Ferrite arc blanks, 100 mm long, 48.6 wide and of 40 mm inside radius, slide from a belt to two feed tyres over a short fixed rail, which is to be designed. The datum is the left dowel at the top of an iron pedestal, with x toward the coming work. The pedestal runs from x = -17 to 53; 8 mm dowels stand 10 proud at x = 0 and 36, with M8 threads beside them at y = ±38. The lower tyre, of radius 85, has its axis at x = -112 and at most z = -41.9. Beyond it the next rail begins at x = -151, crown at z = 37.6. The belt carries the blanks' edges at z = 30.5 and turns down at x = 128; its filler reaches z = 30 from x = 93 to 109, and slopes down to z = 12 at x = 68. Side guides lie at z = 20, with M6 screws at x = 18, y = ±38. With the lower tyre backed off, half of the upper one's 1,500 N, 750 N, rests here. Abrasive coolant is everywhere; make 40 a year.

Blanks slide on this rail all day in abrasive slurry, so it is stainless 420, milled from flat bar, with an induction-hardened crown. Sole and crown are ground, because their distance sets the height of the work.

The crown has the blank's 40 mm radius and is 46 mm wide, so the blank's edges hang free. It falls by 0.6 mm over the last 25 mm toward the belt; a blank that arrives slightly low rides up instead of butting.

The left tip ends 39 mm from the tyre's axis. That leaves a gap of 78 mm to the next rail. A 100 mm blank alone would tip into it, since its middle leaves this rail 28 mm before its front reaches the next; the lower tyre, midway, takes the front after 39 mm and carries it across. So blanks are fed only with the lower tyre up. A hollow of radius 87 clears the raised tyre by 2 mm, and a second hollow clears the belt's filler.

Ledges 20 mm high carry the side guides. The M8 heads sit 1 mm below them, since the guides lie on top. One dowel has a round hole; the other has a slot and only sets the line.

The part in build123d (millimetres):

```python
"""Entry rail."""

import math
from build123d import *

SLIP = 0.02
WORK_RO = 50
WORK_RI = 40
WORK_W = 48
WORK_Z = 798  # centre of both arcs
CROWN = WORK_Z + WORK_RO
RAIL_TOP = WORK_Z + WORK_RI
INNER_STOCK = 0.4
LOWER_X = -400
WHEEL_BORE = 76.2
LOWER_R = 120.5
CHORD_ROOM = 222
CHORD_CORNER = 4
LOWER_Z = RAIL_TOP - LOWER_R
LOWER_IN, TIP_GAP, TIP_X = 0.5, 0.5, 25  # for the rails beside the lower grinding wheel, not for this one
FEED_X = 410
FEED_R = 85
PINCH = 0.5  # so far is each tyre pressed onto the work
FEED_Z = (CROWN + FEED_R - PINCH, RAIL_TOP - INNER_STOCK - FEED_R + PINCH)
FEED_IN = 5
BED_W = 100
BED_TOP = 800
LEDGE_Z = 820
RAIL_SCREW_Y = 38
RAIL_CROWN_W = WORK_W - 2
RAIL_SCREW_Z = 811
DOWEL_SLOT = 4
RAIL_ARCS_Z = {"Entry rail": WORK_Z - INNER_STOCK, "Middle rail": WORK_Z - INNER_STOCK, "Exit rail": WORK_Z}  # centre of the crown
RAIL_LEAD_INS = {"Entry rail": (25, 0.6), "Middle rail": (25, 0.6), "Exit rail": (6, 0.4)}  # length and fall
RAIL_SCREWS = {"Entry rail": (522, 558), "Middle rail": (-235, 50, 285), "Exit rail": (-1070, -835, -600)}
SIDE_GUIDES = {"Long side guide": (144, 904, (-396, -112, 112, 396)), "Short side guide": (-814, 644, (-287, -182, 0, 182, 287))}
INFEED_X = 650
OUTFEED_X = -1440
OUTFEED_L = 245
CLEAR = {4: 4.5, 5: 5.5, 6: 6.6, 8: 9, 10: 11, 12: 13.5, 16: 17.5}
ADD, CUT = Mode.ADD, Mode.SUBTRACT
RIGHT = (1, 0, 0)
REAR = (0, 1, 0)
UP = (0, 0, 1)
CENTRE = [(0, 0)]


def ends(span):
    return sorted(span) if isinstance(span, (tuple, list)) else (-span / 2, span / 2)


def about(middle, width):
    return middle - width / 2, middle + width / 2


def rectangle(u, v, radius=0):
    (u0, u1), (v0, v1) = ends(u), ends(v)
    return [(u0, v0, radius), (u1, v0, radius), (u1, v1, radius), (u0, v1, radius)]


def across(axis, level):
    """The plane across an axis at that level, and the way of the axis."""
    return {"x": (Plane.YZ.offset(level), RIGHT), "y": (Plane.XZ.offset(-level), REAR), "z": (Plane.XY.offset(level), UP)}[axis]


def datum(origin):
    """Lets a piece that stands at origin be sized from the machine's datum."""
    return Locations(-Vector(origin))


def outline(corners):
    """A sketch through corners (u, v) or (u, v, radius)."""
    with BuildSketch(mode=Mode.PRIVATE) as sketch:
        with BuildLine():
            Polyline([c[:2] for c in corners], close=True)
        make_face()
        for u, v, radius in (c for c in corners if len(c) == 3 and c[2]):
            fillet(sketch.vertices().sort_by_distance((u, v, 0))[0], radius)
    return sketch.sketch


def pull(sketch, axis, span, mode=ADD):
    low, high = ends(span)
    plane, way = across(axis, low)
    add(extrude(plane * sketch, high - low, dir=way, mode=Mode.PRIVATE), mode=mode)


def prism(axis, corners, span, mode=ADD):
    pull(outline(corners), axis, span, mode)


def plate(axis, u, v, span, radius=0, mode=ADD):
    prism(axis, rectangle(u, v, radius), span, mode)


def rounds(axis, d, span, at=CENTRE, mode=ADD):
    with BuildSketch(mode=Mode.PRIVATE) as sketch, Locations(*at):
        Circle(d / 2)
    pull(sketch.sketch, axis, span, mode)


def holes(axis, d, span, at=CENTRE):
    rounds(axis, d, span, at, CUT)


def reamed(axis, d, face, depth, at=CENTRE):
    """Blind holes for dowels; the drill goes a little further."""
    holes(axis, d, (face, face + depth), at)
    holes(axis, d - 0.2, (face, face + depth + math.copysign(1.5, depth)), at)


def slots(axis, width, length, angle, span, at=CENTRE, mode=CUT):
    with BuildSketch(mode=Mode.PRIVATE) as sketch, Locations(*at):
        SlotCenterToCenter(length, width, rotation=angle)
    pull(sketch.sketch, axis, span, mode)


def form_rim(radius, width, bore, concave, land=0):
    """A disc whose rim has the work's outer arc (concave) or its inner arc, with that radius in the middle and a land at each side."""
    arc, half = WORK_RO if concave else WORK_RI, width / 2
    sag = arc - math.sqrt(arc ** 2 - half ** 2)
    edge = radius + (sag if concave else -sag)
    side = [(edge, half)] * (land > 0) + [(edge, half + land), (bore / 2 + 1, half + land), (bore / 2, half + land - 1)]
    with BuildSketch(Plane.XZ, mode=Mode.PRIVATE) as sketch:
        with BuildLine():
            Polyline(side + [(r, -z) for r, z in reversed(side)])
            ThreePointArc((edge, -half), (radius, 0), (edge, half))
        make_face()
    revolve(sketch.sketch, Axis.Z)


def wheel_room(radius):
    with BuildPart() as part:
        form_rim(radius, WORK_W, WHEEL_BORE, concave=False)
    return part.part


FEED_HOLLOW = (FEED_X, FEED_Z[1] + FEED_IN, FEED_R + 2, 39)
WHEEL_HOLLOW, BELT_HOLLOW = (LOWER_X, LOWER_Z + LOWER_IN, LOWER_R + TIP_GAP, TIP_X), (718, 127, 47)
RAIL_HOLLOWS = {"Entry rail": (FEED_HOLLOW, (INFEED_X + 23, *BELT_HOLLOW)), "Middle rail": (WHEEL_HOLLOW, FEED_HOLLOW),
                "Exit rail": ((OUTFEED_X + OUTFEED_L - 23, *BELT_HOLLOW), WHEEL_HOLLOW)}
name = "Entry rail"

screws, (left, right), centre = RAIL_SCREWS[name], RAIL_HOLLOWS[name], RAIL_ARCS_Z[name]
span = (left[0] + left[3], right[0] - right[3])
at = [(x, y) for x in screws for y in (-RAIL_SCREW_Y, RAIL_SCREW_Y)]
with BuildSketch() as section:
    with Locations((0, centre)):
        Circle(WORK_RI)
    with Locations((0, BED_TOP)):
        Rectangle(RAIL_CROWN_W, WORK_RO, align=(Align.CENTER, Align.MIN), mode=Mode.INTERSECT)
        Rectangle(BED_W, LEDGE_Z - BED_TOP, align=(Align.CENTER, Align.MIN))
with BuildPart() as part, datum((screws[0], 0, BED_TOP)):
    pull(section.sketch, "x", span)
    (run, fall), tip = RAIL_LEAD_INS[name], span[1]
    lead_in = outline([(tip - 2 * run, WORK_RI + fall), (tip, WORK_RI - fall), (tip, WORK_RI + fall)])
    add(Pos(0, 0, centre) * revolve(Rot(45, 0, 0) * lead_in, Axis.X, 90, mode=Mode.PRIVATE), mode=CUT)
    for x, z, radius, _ in (left, right):
        if x == LOWER_X:  # only for rails beside the lower grinding wheel; this one has none
            add(Pos(x, 0, z) * Rot(90, 0, 0) * wheel_room(radius), mode=CUT)
            for side in (-1, 1):
                plate("z", about(x, CHORD_ROOM), (side * RAIL_CROWN_W / 2, side * BED_W), (BED_TOP, LEDGE_Z), CHORD_CORNER, CUT)
        else:
            holes("y", 2 * radius, BED_W, [(x, z)])
    holes("z", CLEAR[8], (BED_TOP, LEDGE_Z), at)
    holes("z", 15, (RAIL_SCREW_Z, LEDGE_Z), at)
    fixed, free = sorted((screws[0], screws[-1]), key=lambda x: abs(x - LOWER_X))
    reamed("z", 8 + SLIP, BED_TOP, 12, [(fixed, 0)])
    slots("z", 8 + SLIP, DOWEL_SLOT, 0, (BED_TOP, BED_TOP + 12), [(free, 0)])
    guide_screws = [middle + x for middle, _, row in SIDE_GUIDES.values() for x in row if span[0] < middle + x < span[1]]
    holes("z", 6, (BED_TOP, LEDGE_Z), [(x, y) for x in guide_screws for y in (-RAIL_SCREW_Y, RAIL_SCREW_Y)])

result = part.part
```
